- Closes the service opening in the side of an electrical cabinet. Datum: the opening's centre; x runs toward the latch.
- Opening: 452 wide, 642 high.
- Foam seal on the door's inner face, 472 x 662 mm over its outside, squeezed to 2.2 mm. It pushes back with up to 150 N.
- Hinge axis at x = -247; two 12 mm hinge barrels, 255 mm above and below the centre.
- Quarter-turn latch with a 22 mm threaded barrel at x = 192, mid-height.
- A frame of 25 mm square steel tubes stiffens the inside: 420 mm long ones at heights ±295, an upright at x = 130.
- Protective earth: a 20 x 30 mm weld-on steel tab with an M4 stud, on the inner face at x = -180, 115 mm below the centre. The earth wire from the cabinet ends there.
- Dusty hall; the door is seen from the front.
- 200 needed each year.

With a tube frame behind it, the door itself only has to be a flat skin that covers the seal. It needs no folded edges, so it is a single laser-cut sheet of 2 mm DC01. That is thick enough to weld frame and hinges to, and weighs 5 kg.

The size is 480 x 670 mm. It overlaps the opening by 14 mm all round and runs 4 mm past the foam, so the seal is never in view or caught at an edge. On the hinge side the edge lies at x = -240, 1 mm clear of the hinge barrels. Corners are rounded 6 mm, for hands and for the powder coat.

The only hole is 22.3 mm for the latch's barrel, 48 mm in from the free edge. Hinges, frame and earth tab are welded on before coating, and the foam is stuck on after it. The tab's stud and the face under its ring lug are masked from the powder, so that the earth wire meets bare metal.

The model, in OpenSCAD:

```openscad
// Door.

$fn = 96;

SHEET = 2;
PANEL_HOLE = 22.3;
DOOR_Y0 = -900;
DOOR_Y1 = -420;
DOOR_Z0 = 220;
DOOR_Z1 = 890;
LATCH_IN = 48;
CORNER_R = 6;

eps = 0.01;

module slab(w, h, r, z0, z1) {
    translate([0, 0, min(z0, z1)])
        linear_extrude(abs(z1 - z0))
            offset(r) square([w - 2 * r, h - 2 * r], center = true);
}

module drill(d, z0, z1, at = [0, 0]) {
    translate([at[0], at[1], min(z0, z1) - eps])
        cylinder(d = d, h = abs(z1 - z0) + 2 * eps);
}

difference() {
    slab(DOOR_Y1 - DOOR_Y0, DOOR_Z1 - DOOR_Z0, CORNER_R, 0, SHEET);
    drill(PANEL_HOLE, 0, SHEET, [(DOOR_Y1 - DOOR_Y0) / 2 - LATCH_IN, 0]);
}
```
